A servo motor has to be mounted on the back of a robot joint, whose bore does not match it. The joint offers a 100 mm bore in a milled face, with four M8 threads on a 166 mm circle. The motor has a 130 mm square flange, a 110 mm pilot 5 mm long and four 9 mm holes on a 145 mm circle; it weighs 9.5 kg and gives 28.6 N m at peak. On its shaft is an input gear up to 36 mm across, with teeth from 61.5 to 78 mm beyond the motor's flange. They must cover the reducer's gears, which lie 36 to 46 mm inside the joint's face. Grease fills the space between. Two joints per robot use it, so 600 a year.

The gears fix the thickness. For the teeth to cover the reducer's gears, the motor may stand 25.5 to 32 mm off the joint's face. I take 30 mm, which leaves 4.5 mm of overlap on one side and 2 mm on the other.

A disc of C45, 186 mm across, is turned with a spigot for the 100 mm bore and a recess for the 110 mm pilot, so motor and joint share one axis. The 80 mm hole lets the input gear through. The spigot has an O-ring groove, and the recess has a seat for a second ring round the motor's pilot. Both keep the grease in.

The four screws to the joint sit 45° away from the motor's, beside its flat sides, in counterbores 18 mm deep. They can be reached with the motor in place. The motor's own M8 threads are 14 mm deep.

The model, in build123d:

```python
"""Motor adapter."""

import math
from typing import NamedTuple
from build123d import *

UP = (0, 0, 1)
NEAR = (0, -1, 0)
FAR = (0, 1, 0)
FRONT = (1, 0, 0)


class Holes(NamedTuple):
    """Like holes that start at spots, on a face that looks along way."""
    spots: list
    way: tuple
    d: float
    depth: float
    pitch: float = 0  # tapped, if not 0
    through: bool = False
    seat: tuple = ()  # diameter and height of a counterbore or spot face over the spot


class Bore(NamedTuple):
    """A stepped bore whose mouth looks along way. Each step: diameter, depth from the mouth, lead-in chamfer."""
    at: tuple
    way: tuple
    steps: list


class Reducer(NamedTuple):
    """Sizes of a two-stage cycloidal reducer; heights count from the output face."""
    face_d: float
    body_d: float
    flange_d: float
    flange: tuple
    length: float
    bore_d: float
    sun_d: float
    planet_d: float
    screws: tuple  # of the case: count, circle, clearance hole
    ring_d: float  # bore of the output face's O-ring


def plane(at, way):
    """The plane at a point that looks along way."""
    return Plane(at, x_dir=FRONT if abs(way[0]) < 1e-6 else Vector(FAR if abs(way[2]) > 1e-6 else UP).cross(Vector(way)), z_dir=way)


def polar(r, angle):
    return r * math.cos(math.radians(angle)), r * math.sin(math.radians(angle))


def circle(count, d, at=(0, 0, 0), way=UP, start=None):
    """Spots on a bolt circle; the first lies half a pitch from X unless start says otherwise."""
    first = 180 / count if start is None else start
    return [tuple(plane(at, way).from_local_coords(polar(d / 2, first + 360 * k / count))) for k in range(count)]


SHOULDER_X, SHOULDER_Z = 200, 450  # J2 from the J1 axis and the base face
LEAD_IN = 0.8
PITCH = {3: 0.5, 4: 0.7, 5: 0.8, 6: 1, 8: 1.25, 10: 1.5, 12: 1.75, 16: 2}
RUN_OUT = 3  # pitches of drilled hole under a blind thread
GROOVE_W = 2.65
GROOVE_H = 1.55
SHOULDER_RV = Reducer(176, 196, 236, (35, 57), 73, 30, 22, 70, (16, 218, 9), 90)
MOTOR_PILOT = 110
MOTOR_CIRCLE = 145
MOTOR_RING_SEAT = MOTOR_PILOT + 2 * GROOVE_W  # the O-ring lies round the pilot


def tapped(spots, way, d, depth, through=False):
    return Holes(spots, way, d, depth, PITCH[d], through)


CHEEK_NEAR = 51
CHEEK_FAR = 45
CARRIER_Z = 78  # output faces of the J2 and J3 reducers
CASE_Z = CARRIER_Z - SHOULDER_RV.flange[1]
CHEEK_BORE = Bore((SHOULDER_X, -CHEEK_NEAR, SHOULDER_Z), NEAR, [(240, CHEEK_NEAR - CASE_Z, 0), (SHOULDER_RV.body_d, 48, LEAD_IN), (170, 73, 0), (100, CHEEK_NEAR + CHEEK_FAR, LEAD_IN)])
ADAPTER_D, ADAPTER_T, ADAPTER_PILOT, ADAPTER_SPIGOT, ADAPTER_CIRCLE, ADAPTER_GROOVE = 186, 30, CHEEK_BORE.steps[-1][0], 10, 166, -7
ADAPTER_BORE, ADAPTER_GRIP = 80, 12
ADAPTER_HOLES = Holes(circle(4, ADAPTER_CIRCLE, (0, 0, ADAPTER_GRIP), start=0), UP, 9, ADAPTER_GRIP, through=True, seat=(15, ADAPTER_T - ADAPTER_GRIP))
ADAPTER_TAPS = tapped(circle(4, MOTOR_CIRCLE, (0, 0, ADAPTER_T)), UP, 8, 14)


def outline(corners):
    """The face inside the corners (x, y); a third number rounds that corner."""
    edges, ends = [], []
    for before, (x, y, *r), after in zip(corners[-1:] + corners[:-1], corners, corners[1:] + corners[:1]):
        p = Vector(x, y)
        a, b = (Vector(*before[:2]) - p).normalized(), (Vector(*after[:2]) - p).normalized()
        half = math.radians(a.get_angle(b)) / 2
        run = r[0] / math.tan(half) if r else 0
        ends.append((p + a * run, p + (a + b).normalized() * r[0] * (1 / math.sin(half) - 1) if run else None, p + b * run))
    for (start, mid, end), following in zip(ends, ends[1:] + ends[:1]):
        if mid is not None:
            edges.append(Edge.make_three_point_arc(start, mid, end))
        if (following[0] - end).length > 1e-6:
            edges.append(Edge.make_line(end, following[0]))
    face = Face(Wire(edges))
    return face if face.normal_at().Z > 0 else outline(corners[::-1])


def oblong(x0, y0, x1, y1, r=0):
    return [(x0, y0, r), (x1, y0, r), (x1, y1, r), (x0, y1, r)]


def turn(profile, at=(0, 0, 0), way=UP, mode=Mode.ADD):
    """Revolves the corners (radius, height) about the axis through at."""
    return revolve(plane(at, way).location * (Plane.XZ * outline(profile)), Axis(at, way), mode=mode)


def ring(bore, d, low, high, at=(0, 0, 0), way=UP, mode=Mode.ADD):
    return turn(oblong(bore / 2, low, d / 2, high), at, way, mode)


def tap_drill(holes):
    return round(holes.d - holes.pitch + 0.001, 1)


def drill(*groups):
    tools = []
    for holes in groups:
        r, core = holes.d / 2, tap_drill(holes) / 2
        end = -holes.depth - RUN_OUT * holes.pitch
        mouth = [(0, holes.seat[1] + 1), (holes.seat[0] / 2, holes.seat[1] + 1), (holes.seat[0] / 2, 0), (r, 0)] if holes.seat else [(0, 1), (r, 1)]
        if holes.through:
            floor = [(r, -holes.depth - 1), (0, -holes.depth - 1)]
        else:
            floor = [*([(r, -holes.depth), (core, -holes.depth)] if holes.pitch else []), (core, end), (0, end - 0.6 * core)]
        tool = Solid.revolve(Plane.XZ * outline(mouth + floor), 360, Axis.Z)
        tools += [plane(spot, holes.way).location * tool for spot in holes.spots]
    add(tools, mode=Mode.SUBTRACT)


SPIGOT_R = ADAPTER_PILOT / 2 - 0.03
MOTOR_ADAPTER = [(ADAPTER_BORE / 2, -ADAPTER_SPIGOT), (SPIGOT_R - 0.6, -ADAPTER_SPIGOT), (SPIGOT_R, 1 - ADAPTER_SPIGOT), (SPIGOT_R, 0), (ADAPTER_D / 2, 0), (ADAPTER_D / 2, ADAPTER_T - 1), (ADAPTER_D / 2 - 1, ADAPTER_T),
                 (MOTOR_RING_SEAT / 2, ADAPTER_T), (MOTOR_RING_SEAT / 2, ADAPTER_T - GROOVE_H), (MOTOR_PILOT / 2 + 0.5, ADAPTER_T - GROOVE_H), (MOTOR_PILOT / 2, ADAPTER_T - GROOVE_H - 0.5),
                 (MOTOR_PILOT / 2, ADAPTER_T - 6), (ADAPTER_BORE / 2, ADAPTER_T - 6)]

with BuildPart() as adapter:
    turn(MOTOR_ADAPTER)
    ring(ADAPTER_PILOT - 2 * GROOVE_H, ADAPTER_PILOT + 1, ADAPTER_GROOVE, ADAPTER_GROOVE + GROOVE_W, mode=Mode.SUBTRACT)
    drill(ADAPTER_HOLES, ADAPTER_TAPS)

result = adapter.part
```
